This cap closes the nose of a wood-router spindle against fine dust and splashes, without touching the shaft, and clamps the outer rings of the front bearings. Measured from the front face of the steel nose housing, the outer ring lies 4 mm inside an 80 mm bore, flat from 71 to 78 mm in diameter, and the pair may be 0.5 mm narrow; the 63 mm shaft turns at 18,000 rpm and ends 24 mm ahead, six M4 threads lie on an 89 mm circle, and a 4 mm hole midway between two of them, 44.5 mm from the axis, brings purge air at 0.35 bar. A turning ring of 101 mm bore surrounds the nose, tool release pushes the bearings forward with up to 7 kN at standstill, and the yearly need is 400.

Two jobs meet here: a seal that cannot wear, and a clamp that takes 7 kN. I turn the cap from 42CrMo4 tube. Six M4 screws share the load at 7,000 / (6 × 8.8) = 133 MPa. They must also be tight enough that tool release never loosens the bearings: at 2 N m each screw pulls about 2,000 / (0.2 × 4) = 2,500 N, or 15 kN in all. That adds 284 MPa, and the sum of 417 MPa stays below the 640 MPa yield of class 8.8.

The spigot is 4.6 mm long for a 4 mm recess. The flange therefore stands 0.6 mm off the housing, and the cap still clamps if the pair is 0.5 mm narrow. Behind the labyrinth the bore opens to 73 mm, so the spigot presses only on the outer ring, over about 580 mm². The ring bears the screws' whole pull as well as the release load, at most (15,000 + 7,000) / 580 = 38 MPa, which is little for steel.

That wider bore is also the air chamber. A 4 mm slot leads the purge air into it, ahead of the bearing. Most of the air leaves forward through a 0.5 mm gap round the shaft, past three grooves 2 mm wide that slow the flow and hold back dust. The outside is 100.5 mm, 0.25 mm clear of the turning ring all round. Counterbores 6 mm deep sink the screw heads below the face.

The part in FreeCAD (millimetres):

```python
"""Labyrinth cap.

z = 0 is the cap's front face, 20 mm ahead of the housing's front face; z runs toward the bearings.
LABYRINTH_Z, NOSE_Z and FRONT_Z are counted from the shaft's front end instead.
"""

from math import cos, radians, sin
import FreeCAD as App
import Part
from FreeCAD import Vector


def polar(r, *angles):
    return [(r * cos(radians(a)), r * sin(radians(a))) for a in angles]


CLEAR = {3: 3.4, 4: 4.5, 5: 5.5, 6: 6.6, 8: 9}
COUNTERBORE = {3: 6, 4: 8, 5: 10, 6: 11, 8: 15}
CENTRE, SIX = [(0, 0)], range(0, 360, 60)
FIT = 0.04
NIP = 0.6
HSK_FACE = 63
FRONT_OD = 80
FRONT_Z = 28
AIR_D = 4
NOSE_Z = 24
NOSE_D = 100.5
LABYRINTH_Z, LABYRINTH_SINK, PURGE_FLOOR = 4, 6, 16
NOSE_SCREWS = polar(44.5, *SIX)
NOSE_PURGE = (0, -44.5)


def boss(d, z0, z1):
    return Part.makeCylinder(d / 2, z1 - z0, Vector(0, 0, z0))


def bore(shape, d, z0, z1, at=CENTRE):
    return shape.cut([Part.makeCylinder(d / 2, z1 - z0, Vector(x, y, z0)) for x, y in at])


def rims(shape, *rings):
    """The circular edges at (diameter, z)."""
    return [e for e in shape.Edges if isinstance(e.Curve, Part.Circle)
            and any(abs(2 * e.Curve.Radius - d) < 0.25
                    and (e.Curve.Center - Vector(0, 0, z)).Length < 0.15 for d, z in rings)]


def screw_holes(shape, d, head_z, far_z, at, sink):
    shape = bore(shape, CLEAR[d], head_z, far_z, at)
    return bore(shape, COUNTERBORE[d], head_z, head_z + sink, at)


def slot(centre, end, width, z, height):
    """An upright slot along y, from its middle and the centre of its lower end arc."""
    x, r = centre[0], width / 2
    y0, y1 = end[1], 2 * centre[1] - end[1]
    a, b = Vector(x - r, y0, z), Vector(x + r, y0, z)
    c, d = Vector(x + r, y1, z), Vector(x - r, y1, z)
    outline = Part.Wire([
        Part.Arc(a, Vector(x, y0 - r, z), b).toShape(),
        Part.LineSegment(b, c).toShape(),
        Part.Arc(c, Vector(x, y1 + r, z), d).toShape(),
        Part.LineSegment(d, a).toShape(),
    ])
    return Part.Face(outline).extrude(Vector(0, 0, height))


face, length = NOSE_Z - NIP - LABYRINTH_Z, FRONT_Z - LABYRINTH_Z
cap = boss(NOSE_D, 0, face).fuse(boss(FRONT_OD - FIT, face, length)).removeSplitter()
cap = bore(cap, HSK_FACE + 1, 0, length)
cap = bore(cap, 73, PURGE_FLOOR, length)
cap = cap.makeChamfer(0.8, rims(cap, (NOSE_D, 0), (FRONT_OD, length)))
for z in (4, 8.5, 13):
    cap = bore(cap, HSK_FACE + 5, z - 1, z + 1)
cap = screw_holes(cap, 4, 0, face, NOSE_SCREWS, LABYRINTH_SINK)
cap = cap.cut(slot((0, -38), NOSE_PURGE, AIR_D, PURGE_FLOOR, length))

result = cap.removeSplitter()
Part.show(result)
```
